- End cover of a robot joint, in plain view, over live boards and cables. Datum: joint axis Z, outward +; X points to the joint's side port.
- Housing below: Ø120, whose outline the cover carries on.
- Soft seal on the housing: under the fitted cover its upper face is a plane through z 43.5, rising 23.5° toward +X. The cover squeezes it, along Z, by 0.8 at the +X side, 1.6 on the axis and 2.4 at the -X side. A lip of the seal stands inside the cover.
- Four hexagon posts with M3 threads, 5.5 across flats, 51 from the axis at 45°, 135°, 225° and 315°, tops at z 70.5. Screws M3 × 8, heads below the surface.
- Inside: boards Ø107 up to z 43; cable loops up to z 75 near the axis.
- Comes off for service and to free the brake by hand.
- IP54, knocks from people and parts. 1,800 a year.

1,800 covers a year with a visible, rounded surface justify a mould. PC-ABS of V0 grade is tough and doesn't feed a fire on the boards.

The wall is 2.2 mm, and a little less round the screw slots. The side leans 1.5°, from Ø120 low down to Ø117 near the top, which follows the housing and lets the part leave the mould. Boards have over 3 mm to the wall. The top is slightly domed, reaches z 78 and clears the cable loops by 0.8 mm. Its edge is rounded by 7 mm, for people who bump into it.

The rim is cut on the seal's plane, so it bears all round. At each post a slot 7.2 mm wide sinks the screw head below the dome, onto a 2 mm floor that rests on the post. The posts thus set the squeeze of the seal. The slots run out through the side and are open upward, the way the mould parts, so they need no slides.

CAD program (FreeCAD, mm):

```python
"""Large cap."""

import math
import FreeCAD as App
import Part
from FreeCAD import Vector

CLEARANCE = {3: 3.4}

CAP_SLOPE = 23.5
CAP_WALL, CAP_CROWN, CAP_NOTCH, CAP_FLOOR = 2.2, 1.5, 7.2, 2


class Large:
    """Sizes of a joint module. Z is its axis, toward the cap; X is the axis of the side port."""

    belly_r, top_r = 60, 58.6
    cap_rim, top, cap_edge = 43.5, 78, 7  # rims: where their planes cut the axis
    post_r, post_angles, post = 51, (45, 135, 225, 315), 55
    adapter_back = -21
    stator_length = 28
    stator_front = adapter_back + 1
    stator_back = stator_front + stator_length
    deck = stator_back + 7.5


def polar(r, angle):
    return r * math.cos(math.radians(angle)), r * math.sin(math.radians(angle))


def above(z, slope):
    """All that lies behind a plane which cuts the axis at z and rises toward the port."""
    block = Part.makeBox(300, 200, 150, Vector(-150, -100, 0))
    block.Placement = App.Placement(Vector(0, 0, z), App.Rotation(Vector(0, 1, 0), -slope))
    return block


def cap_dome(j, wall=0):
    low, side = j.cap_rim - j.belly_r * math.tan(math.radians(CAP_SLOPE)) - 2, j.top - CAP_CROWN
    apex = Vector(0, 0, j.top - wall)
    corner = Vector(j.top_r - 0.2 - wall, 0, side - wall)
    foot = Vector(j.belly_r - wall, 0, low - wall)
    base = Vector(0, 0, low - wall)

    # the crown is an arc about a point on the axis
    crown_r = (corner.x ** 2 + CAP_CROWN ** 2) / (2 * CAP_CROWN)
    centre = apex - Vector(0, 0, crown_r)

    # the rounded edge touches the crown and the side from within
    edge_r = j.cap_edge - wall
    down = (foot - corner).normalize()
    inward = Vector(down.z, 0, -down.x)
    start = corner + inward * edge_r
    offset = start - centre
    m = -down.dot(offset)
    t = m - math.sqrt(m ** 2 - offset.dot(offset) + (crown_r - edge_r) ** 2)
    edge_centre = start + down * t
    outward = (edge_centre - centre).normalize()
    crown_end = edge_centre + outward * edge_r
    side_start = edge_centre - inward * edge_r
    crown_mid = centre + (outward + Vector(0, 0, 1)).normalize() * crown_r
    edge_mid = edge_centre + (outward - inward).normalize() * edge_r

    section = Part.Wire([
        Part.Arc(apex, crown_mid, crown_end).toShape(),
        Part.Arc(crown_end, edge_mid, side_start).toShape(),
        Part.LineSegment(side_start, foot).toShape(),
        Part.LineSegment(foot, base).toShape(),
        Part.LineSegment(base, apex).toShape(),
    ])
    return Part.Face(section).revolve(Vector(0, 0, 0), Vector(0, 0, 1), 360)


def slot(x0, x1, r, z):
    return Part.Wire([
        Part.LineSegment(Vector(x0, -r, z), Vector(x1, -r, z)).toShape(),
        Part.Arc(Vector(x1, -r, z), Vector(x1 + r, 0, z), Vector(x1, r, z)).toShape(),
        Part.LineSegment(Vector(x1, r, z), Vector(x0, r, z)).toShape(),
        Part.Arc(Vector(x0, r, z), Vector(x0 - r, 0, z), Vector(x0, -r, z)).toShape(),
    ])


def cap_notches(j, width, z):
    x0, x1 = j.post_r, j.post_r + 16
    draft = 12 * math.tan(math.radians(2))
    notch = Part.makeLoft([slot(x0, x1, width / 2, z), slot(x0, x1, width / 2 + draft, z + 12)], True, True)
    return [notch.rotated(Vector(0, 0, 0), Vector(0, 0, 1), a) for a in j.post_angles]


def cap_room(j):
    return cap_dome(j, CAP_WALL).cut(cap_notches(j, CAP_NOTCH + 3.6, j.deck + j.post))


j = Large

seat = j.deck + j.post + CAP_FLOOR
part = cap_dome(j).common(above(j.cap_rim, CAP_SLOPE))
part = part.cut(cap_room(j))
part = part.cut(cap_notches(j, CAP_NOTCH, seat))

# screw holes
part = part.cut([
    Part.makeCylinder(CLEARANCE[3] / 2, CAP_FLOOR + 2, Vector(*polar(j.post_r, a), seat - CAP_FLOOR - 1))
    for a in j.post_angles
])

result = part
Part.show(result)
```
